A robot's cast base stands on a travelling carriage, and this part joins the two. Datum: the robot's upright axis, x along the track.

- **Above:** a hollow foot, 620 mm square and open below, that must be closed against dust. In the middle of its −x and −y sides a pad about 290 mm wide stands out to 330 mm from the axis. Eight M20 × 60 screws at (±275, ±210) and (±210, ±275) clamp 26 mm of foot. Two 16 mm dowels, 40 mm long, stand at (−262, −262) and (262, 262), half in each part.
- **Below:** a carriage plate with a 440 mm square opening round the axis and tapped M16 holes at x = ±358, y = ±95 and ±285.
- **Beside:** a cable tray needs three M8 threads at y = −352, x = −350, −260 and −170.
- **Room:** x from −415 to 405, y within ±390.
- **Load:** 7 kN m of tilt, and 5.4 kN m of twist about the axis.

300 a year.

The base needs threads, a flat seat and a floor, and one solid plate gives all three. It is S235, plasma-cut to 780 × 760 mm and ground on both faces to 37.1 mm, because the robot stands on it and it must lie flat on the carriage.

The M20 screws reach 60 − 26 = 34 mm into the plate. At 37.1 mm they have 1.7 diameters of thread and end 3 mm short of the carriage; a 30 mm plate would let them strike it. The robot turns, so the tilt can point straight at a screw, 346 mm from the axis; it loads that one, the worst of the eight, with about 7,000 × 0.346 / 0.479 = 5 kN.

There is no hole in the middle, so the plate closes the foot from below. The M16 screws stand outside the foot, with 36 mm between it and their heads (16 mm at the two beside the pad on −x), and can be tightened before the robot is set down. The dowel holes are reamed 20 mm deep in the same jig as the threads. The tray's M8 threads are blind.

The part in CadQuery (millimetres):

```python
"""Riser plate."""

import math
import cadquery as cq


def row_of(count, pitch, middle=0):
    return [middle + (k - (count - 1) / 2) * pitch for k in range(count)]


def grid(xs, ys):
    return [(x, y) for x in xs for y in ys]


def corners(x, y):
    return grid((-x, x), (-y, y))


PITCH = {3: 0.5, 4: 0.7, 5: 0.8, 6: 1, 8: 1.25, 10: 1.5, 12: 1.75, 16: 2, 20: 2.5}
TAP_DRILL = {3: 2.5, 4: 3.3, 5: 4.2, 6: 5, 8: 6.8, 10: 8.5, 12: 10.2, 16: 14, 20: 17.5}
CLEARANCE = {3: 3.4, 4: 4.5, 5: 5.5, 6: 6.6, 8: 9, 10: 11, 12: 13.5, 16: 17.5, 20: 22}
PANEL = 4.76
RISER_T = 37.1
RISER_BOLTS = {"m": 16, "points": grid((-358, 358), row_of(4, 190))}
BASE_BOLTS = {"m": 20, "points": corners(275, 210) + corners(210, 275)}
BASE_DOWELS = [(-262, -262), (262, 262)]
TRAY_BOLTS = {"m": 8, "length": 20, "grip": PANEL, "points": grid(row_of(3, 90, -260), [-352])}


def drill_point(d):
    return d / 2 / math.tan(math.radians(59))


def cutter(d, depth, pilot_d, pilot_depth):
    """The room that a blind tapped or reamed hole takes, down from the origin."""
    return (
        cq.Workplane("XZ")
        .polyline([
            (0, 0),
            (d / 2, 0),
            (d / 2, -depth),
            (pilot_d / 2, -depth),
            (pilot_d / 2, -pilot_depth),
            (0, -pilot_depth - drill_point(pilot_d)),
        ])
        .close()
        .revolve(360, (0, 0, 0), (0, 1, 0))
    )


# Plate with the clearance holes and the through tapped holes
piece = (
    cq.Workplane("XY")
    .box(780, 760, RISER_T, centered=(True, True, False))
    .edges("|Z")
    .fillet(20)
    .faces(">Z")
    .workplane(origin=(0, 0, RISER_T))
    .pushPoints(RISER_BOLTS["points"])
    .hole(CLEARANCE[RISER_BOLTS["m"]])
    .faces(">Z")
    .workplane(origin=(0, 0, RISER_T))
    .pushPoints(BASE_BOLTS["points"])
    .hole(BASE_BOLTS["m"])
)

# Reamed dowel holes
dowel_hole = cutter(16, 20, 16 - 0.5, 20 + 1)
for x, y in BASE_DOWELS:
    piece = piece.cut(dowel_hole.translate((x, y, RISER_T)))

# Blind tapped holes for the tray
m = TRAY_BOLTS["m"]
depth = math.ceil(TRAY_BOLTS["length"] - TRAY_BOLTS["grip"] + 2.2 * PITCH[m])
tray_hole = cutter(m, depth, TAP_DRILL[m], depth + 2 * PITCH[m])
for x, y in TRAY_BOLTS["points"]:
    piece = piece.cut(tray_hole.translate((x, y, RISER_T)))

result = piece
```
